Two folding stays hold up the flap of a wiring duct in an unheated indoor room; this link, 1,200 a year, joins a stay's friction knee to the flap's bracket. Measured from the knee axis, a 10 mm shoulder 6.85 mm long passes through at 0 and also holds a 2 mm nylon washer and three disc springs, both 20 mm across (the spring stack is 2.85 mm high at its working 740 N and 2.4 mm flat), while at 146 mm a 6 mm shoulder 3.9 mm long also holds a 1.6 mm washer and must leave the link free to turn. At full lift, 47.2 degrees off the other link's line extended past the knee, its edge must meet a stop corner 22.9 mm along that line and 10 mm beside it, under a knee moment of up to 3 N·m.

The knee's stack sets the thickness: 6.85 - 2 - 2.85 = 2.0 mm. A 2.5 mm sheet would leave the springs 2.35 mm, less than their flat height. At the flap end, 2 mm leaves 0.3 mm of play beside the washer.

The stop sets the width. Its corner is 25 mm from the knee and, at full lift, 23.6 degrees off this link's line, so the edge must run 25 x sin 23.6° = 10 mm from that line. A 20 mm strip with round ends does this, and backs the washer and springs out to their rims.

The holes are 10.2 and 6.2 mm, 0.2 mm over their shoulders. Even if the whole 3 N·m reached the section at the larger hole, its 116 mm³ would see 26 N/mm², little for mild steel.

I laser it from galvanised DX51D, which needs no coating afterwards, and tumble it to take off the burrs. It stays flat and symmetrical, so one piece fits both stays.

CAD program (build123d, mm):

```python
"""Upper link."""

from build123d import *

T = 2
PIVOT_HOLE = 6.2
UP = (0, 0, 1)
LINK_L = 146
LINK_W = 20
KNEE_HOLE = 10.2


def facing(axis, points):
    return [Plane(p, z_dir=axis).location for p in points]


def holes(d, axis, points):
    """Round holes through the one wall that each point lies on."""
    with Locations(*facing(axis, points)):
        Cylinder(d / 2, 4 * T, mode=Mode.SUBTRACT)


with BuildPart() as link:
    with BuildSketch(), Locations((LINK_L / 2, 0)):
        SlotCenterToCenter(LINK_L, LINK_W)
    extrude(amount=T)
    holes(KNEE_HOLE, UP, [(0, 0)])
    holes(PIVOT_HOLE, UP, [(LINK_L, 0)])

result = link.part
```
